Carry the gear motor and control board of a transfer switch, and stop its cam at each end of travel. Origin: shaft axis on the base's front face; z is outward, dimensions in mm.

- Base holes: 3.4 diameter at (±11, ±37), and 5.5 for earth at (0, 37). Screws come from behind.
- Motor: 50 diameter, 46 long behind its mounting face at z 54.5. Its boss is 12 diameter; four M3 threads lie on a 38 circle at 45°.
- Board: underside at z 64; M3 screws at (±26.5, 37) and (±26.5, -21). From y 0 to 11 its edges are at x ±29.3.
- Cam blade: 3 thick, outer radius 31.1, lower edge at z 68.8. It starts pointing along -y and must stop when it lies along +x or -x.
- Breakers, with their screw heads, leave 63 between them. Their drive pins reach further in, but come no lower than z 72.9.
- Hand torque at the stops: 2 N m.
- The metal must be earthed. Quantity: 50,000 yearly.

One stamping in 1.5 mm DC01 steel holds the motor, board and stops in fixed relation, and conducts to earth. It is a bridge with two 36 mm wide legs. Their inner faces are 54.5 mm apart, leaving 2.25 mm on each side of the motor.

Ears on the top plate reach the board screws. Two tabs turn up beside them to meet the cam blade, 8 mm wide at the top and 20 mm at the root. At about 30.5 mm radius, 2 N m gives 66 N. Bent edgewise over the 10 mm above its root, the tab sees 66 x 10 / 16 = 41 MPa. The plate narrows around each tab so the bends are free of the ears.

The root sets the width, because its flat part beside the bend takes the force over the full 16 mm as twist. If it were 8 mm wide too, it would see 66 x 16 / (0.29 x 8 x 1.5²) = 202 MPa of shear. DC01 yields in shear at 80 to 160 MPa, so such a tab yields at 1.6 N m or less and misses the 2 N m. At 20 mm, from y -10.5 to 9.5, the root sees 66 x 16 / (0.32 x 20 x 1.5²) = 73 MPa. It ends at z 62, 2 mm under the board and well below the blade. Its corner at y -10.5 is cut off by 3.5 mm, because it would stand within 0.3 mm of a breaker's screw head. The narrow part of the plate runs from y -14 to 13, which leaves 3.5 mm on each side of the root.

The sheet is too thin for a useful thread, so the foot, board and earth holes are drawn into collars and tapped. The motor holes are plain 3.4 mm clearances. Zinc plating protects the steel.

The model, in build123d:

```python
"""Bracket. Here z = 0 is the panel, 9 mm behind the base's front face.

EARTH and BOARD_SCREWS count y from the base's centre; the shaft is at AXIS_Y there.
"""

from math import cos, radians, sin
from build123d import *

DRAFT = 0.75  # default of prism(); this sheet part has none
CUT = Mode.SUBTRACT
UP = (Align.CENTER, Align.CENTER, Align.MIN)
DOWN = (Align.CENTER, Align.CENTER, Align.MAX)


def turned(point, angle, about=(0, 0)):
    """A point of a piece that is turned by angle and has its origin at about."""
    c, s = cos(radians(angle)), sin(radians(angle))
    return about[0] + c * point[0] - s * point[1], about[1] + s * point[0] + c * point[1]


def mirrored(half):
    """The whole outline from its right half, listed upward."""
    return half + [(-x, *rest) for x, *rest in reversed(half)]


DECK = 9
M3_CLEAR = 3.4
M3_COLLAR = 1.3
M5_COLLAR = 1.6
EARTH = (0, 29)
AXIS_Y = -8
BLADE_T = 3
BLADE_OUT = 31.3
MOTOR_BOSS = 12
MOTOR_HOLES = [turned((19, 0), a) for a in (45, 135, 225, 315)]
BRACKET_T, BRACKET_TOP, LEG_Y, LEG_W, FOOT_Y = 1.5, 65, 28, 36, 43
BRACKET_PATH = mirrored([(LEG_Y, BRACKET_TOP - BRACKET_T / 2), (LEG_Y, DECK + BRACKET_T / 2), (FOOT_Y, DECK + BRACKET_T / 2)])
BRACKET_PATH = BRACKET_PATH[3:] + BRACKET_PATH[:3]
STOP_Y, STOP_TOP, WAIST = (-10.5, 9.5), 81, 27  # two tabs stop the cam's blade
ROOT_TOP, ROOT_CORNER = 71, 3.5  # a tab has its full width only up to here, under the board; its corner clears a breaker's screw head
STOP_PATH = mirrored([(BLADE_OUT - BRACKET_T / 2, BRACKET_TOP - BRACKET_T / 2), (BLADE_OUT - BRACKET_T / 2, STOP_TOP)])
STOP_PATH = STOP_PATH[2:] + STOP_PATH[:2]
BRACKET_DECK = [(LEG_W / 2, -25.5), (31, -25.5, 2), (31, -14, 1), (WAIST, -14), (WAIST, 13), (31, 13, 1), (31, 41.5, 2), (22, 41.5, 2), (22, 23.5, 1.5),
                (LEG_W / 2, 23.5, 1.5), (LEG_W / 2, 25.5)]
BRACKET_FEET = [(x, y) for x in (-11, 11) for y in (-37, 37)]
MOTOR_FACE = BRACKET_TOP - BRACKET_T
BOARD_SCREWS = [(x, y) for x in (-26.5, 26.5) for y in (-29, 29)]


def outline(points):
    """A face from its corners; a third number rounds that corner."""
    if sum(a[0] * b[1] - b[0] * a[1] for a, b in zip(points, points[1:] + points[:1])) < 0:
        points = points[::-1]
    with BuildSketch() as face:
        Polygon(*[p[:2] for p in points], align=None)
        for x, y, *radius in points:
            if radius:
                fillet(face.vertices().sort_by_distance((x, y, 0))[0], radius[0])
    return face.sketch


def prism(face, start, end, taper=DRAFT):
    """A face or outline extruded from z = start to end, and drafted toward end."""
    with BuildPart() as body:
        extrude(outline(face) if isinstance(face, list) else face, abs(end - start), dir=(0, 0, 1))
        if taper:
            draft(body.faces() - body.faces().filter_by(Plane.XY), Plane.XY, taper)
    return (body.part.mirror(Plane.XY) if end < start else body.part).moved(Pos(0, 0, start))


def strip(path, t, r, width, plane=Plane.XY):
    """Sheet bent along its middle line, with inside radius r."""
    with BuildPart() as sheet:
        with BuildSketch(plane):
            with BuildLine():
                FilletPolyline(*path, radius=r + t / 2)
            trace(line_width=t)
        extrude(amount=width / 2, both=True)
    return sheet.part


with BuildPart() as bracket:
    add(strip(BRACKET_PATH, BRACKET_T, BRACKET_T, LEG_W, Plane.YZ))
    add(prism(mirrored(BRACKET_DECK), MOTOR_FACE, BRACKET_TOP, 0))
    add(strip(STOP_PATH, BRACKET_T, BRACKET_T, STOP_Y[1] - STOP_Y[0], Plane.XZ.offset(-sum(STOP_Y) / 2)))
    with BuildSketch(Plane.YZ):  # above its root, a tab begins where the blade's flank stops
        add(outline([(BLADE_T / 2, STOP_TOP + 1), (BLADE_T / 2, ROOT_TOP), (STOP_Y[0] + ROOT_CORNER, ROOT_TOP),
                     (STOP_Y[0] - 1, ROOT_TOP - ROOT_CORNER - 1), (STOP_Y[0] - 1, STOP_TOP + 1)]))
    extrude(amount=2 * BLADE_OUT, both=True, mode=CUT)
    for places, d, z, high, way in [([(EARTH[0], EARTH[1] - AXIS_Y)], 5, DECK + BRACKET_T, M5_COLLAR, UP), (BRACKET_FEET, 3, DECK + BRACKET_T, M3_COLLAR, UP),
                                    ([(x, y - AXIS_Y) for x, y in BOARD_SCREWS], 3, MOTOR_FACE, M3_COLLAR, DOWN)]:
        with Locations(*[(*at, z) for at in places]):
            Cylinder((d + BRACKET_T) / 2, high, align=way)
            Cylinder(d / 2, 3 * BRACKET_T, mode=CUT)  # tapped
    with BuildSketch():
        Circle(MOTOR_BOSS / 2 + 0.5)
        with Locations(*MOTOR_HOLES):
            Circle(M3_CLEAR / 2)
    extrude(amount=BRACKET_TOP, mode=CUT)

result = bracket.part
```
